Between a robot's shoulder and elbow, this link spans two parallel cast faces 494 mm apart. Each face has a Ø94 H7 bore 6 deep on the common axis, twelve M5 threads on Ø115 from 15°, and a Ø4 dowel standing 5 mm out at x = -55, which sets the two joint axes parallel. The link carries 900 N m of bending and about 140 N m of twist at peak, and eight cables run through it. A conduit and cover sweep past outside, so nothing may stand more than 64 mm from the axis; the yearly need is 300, and low weight counts because the shoulder motor holds it up.

Low weight and a way for cables call for a closed aluminium tube. I cast it hollow in A356 and turn it all over outside, which 300 a year allow without a die.

Flanges of Ø126 x 9 stay inside the 64 mm limit. The M5 heads sit as far out as the flange allows, so that a key can pass beside the tube. Between the flanges it swells from Ø94 to Ø120 with a 4.5 wall, which makes the middle 1.7 times as stiff as the ends.

The weakest section lies 27 mm from the flange face, at about Ø97.6 outside and Ø88 inside: 900 N m / 31 cm³ = 29 MPa, low for this alloy even if the core sits 1.5 off. A 4 mm fillet eases the step at each flange.

Spigots of Ø93.9 x 5 centre both ends, and a 4.02 hole in each flange slips over its dowel.

The part in CadQuery (millimetres):

```python
"""Upper arm tube."""

import math
import cadquery as cq

CLEAR = {2: 2.4, 3: 3.4, 4: 4.5, 5: 5.5, 6: 6.6, 8: 9, 10: 11}
EDGE = 0.5  # chamfer on spigots and flange rims
PLAY = 0.1
POINT = 140
DOWEL_DEEP = 5
DOWEL_SLIP = 4.02
PIN_DRILL_DEEP = DOWEL_DEEP + 1.2


def bulge(start, widest, end):
    """The corner, with its radius, that swells a profile from start to end out to the widest radius."""
    base, half = (start[0] + end[0]) / 2, (end[1] - start[1]) / 2
    apex = base + 1.85 * (widest - base)
    return apex, start[1] + half, round((apex - widest) / (math.hypot(1, (apex - base) / half) - 1), -1)


UPPER_ARM = 720
ROOT_R = 4
SOCKET_Z, ARM_FLANGE, ARM_FLANGE_T, ARM_SPIGOT, SPIGOT_L = 110, 126, 9, 94, 5
ARM_BOLT, ARM_BOLT_PCD, ARM_BOLT_COUNT = 5, 115, 12  # as far out as their heads allow, for the driver to pass the bulge
ARM_DOWEL = (-55, 0)
HEAD_Z = -116
ARM_TUBE_L, ARM_END, ARM_BULGE, TUBE_WALL = UPPER_ARM + HEAD_Z - SOCKET_Z, 94, 120, 4.5


def tube_inside(start, widest, end, land):
    """The cored bore of an arm tube: straight under both ends, and following the bulge between them."""
    a, b = (start[2], start[1] + land), (end[2], end[1] - land)
    return [start[:2], (start[0], a[1] - 8, 6), (*a, 6), bulge(a, widest, b), (*b, 6), (end[0], b[1] + 8, 6), end[:2]]


def profile(points):
    """A closed half section through corners (radius, z) or (radius, z, corner radius), from a sharp corner."""
    spots = [cq.Vector(p[0], p[1]) for p in points]
    outline = cq.Workplane("XZ").moveTo(*points[0])
    for k in range(1, len(points)):
        at = spots[k]
        if len(points[k]) < 3:
            outline = outline.lineTo(at.x, at.y)
            continue
        r = points[k][2]
        a = (spots[k - 1] - at).normalized()
        b = (spots[(k + 1) % len(spots)] - at).normalized()
        half = math.acos(a.dot(b)) / 2
        back = r / math.tan(half)
        first, last = at + a * back, at + b * back
        middle = at + (a + b).normalized() * (r / math.sin(half) - r)
        outline = outline.lineTo(first.x, first.y).threePointArc((middle.x, middle.y), (last.x, last.y))
    return outline.close()


SPIGOT_R, FLANGE_R = (ARM_SPIGOT - PLAY) / 2, ARM_FLANGE / 2
ARM_ROOTS = (ARM_END / 2, ARM_FLANGE_T), (ARM_END / 2, ARM_TUBE_L - ARM_FLANGE_T)

outside = [
    (SPIGOT_R - EDGE, -SPIGOT_L),
    (SPIGOT_R, -SPIGOT_L + EDGE),
    (SPIGOT_R, 0),
    (FLANGE_R - EDGE, 0),
    (FLANGE_R, EDGE),
    (FLANGE_R, ARM_FLANGE_T - EDGE),
    (FLANGE_R - EDGE, ARM_FLANGE_T),
    (*ARM_ROOTS[0], ROOT_R),
    bulge(ARM_ROOTS[0], ARM_BULGE / 2, ARM_ROOTS[1]),
    (*ARM_ROOTS[1], ROOT_R),
    (FLANGE_R - EDGE, ARM_TUBE_L - ARM_FLANGE_T),
    (FLANGE_R, ARM_TUBE_L - ARM_FLANGE_T + EDGE),
    (FLANGE_R, ARM_TUBE_L - EDGE),
    (FLANGE_R - EDGE, ARM_TUBE_L),
    (SPIGOT_R, ARM_TUBE_L),
    (SPIGOT_R, ARM_TUBE_L + SPIGOT_L - EDGE),
    (SPIGOT_R - EDGE, ARM_TUBE_L + SPIGOT_L),
]
inside = tube_inside((41, -SPIGOT_L, 44), ARM_BULGE / 2 - TUBE_WALL, (41, ARM_TUBE_L + SPIGOT_L, 44), 32)

tube = profile(outside + inside[::-1]).revolve(360, (0, 0, 0), (0, 1, 0))

# bolt holes through a flange, and a drilled dowel hole
bolt_holes = (
    cq.Workplane("XY", origin=(0, 0, -1))
    .polarArray(ARM_BOLT_PCD / 2, 15, 360, ARM_BOLT_COUNT)
    .circle(CLEAR[ARM_BOLT] / 2)
    .extrude(ARM_FLANGE_T + 2)
)
tip = PIN_DRILL_DEEP + DOWEL_SLIP / 2 / math.tan(math.radians(POINT / 2))
dowel_hole = (
    cq.Workplane("XZ", origin=(*ARM_DOWEL, 0))
    .polyline([(0, -1), (DOWEL_SLIP / 2, -1), (DOWEL_SLIP / 2, PIN_DRILL_DEEP), (0.01, tip), (0, tip)])
    .close()
    .revolve(360, (0, 0, 0), (0, 1, 0))
)

# the same holes at both ends
middle = (0, 0, ARM_TUBE_L / 2)
result = (
    tube.cut(bolt_holes)
    .cut(dowel_hole)
    .cut(bolt_holes.mirror("XY", middle))
    .cut(dowel_hole.mirror("XY", middle))
)
```
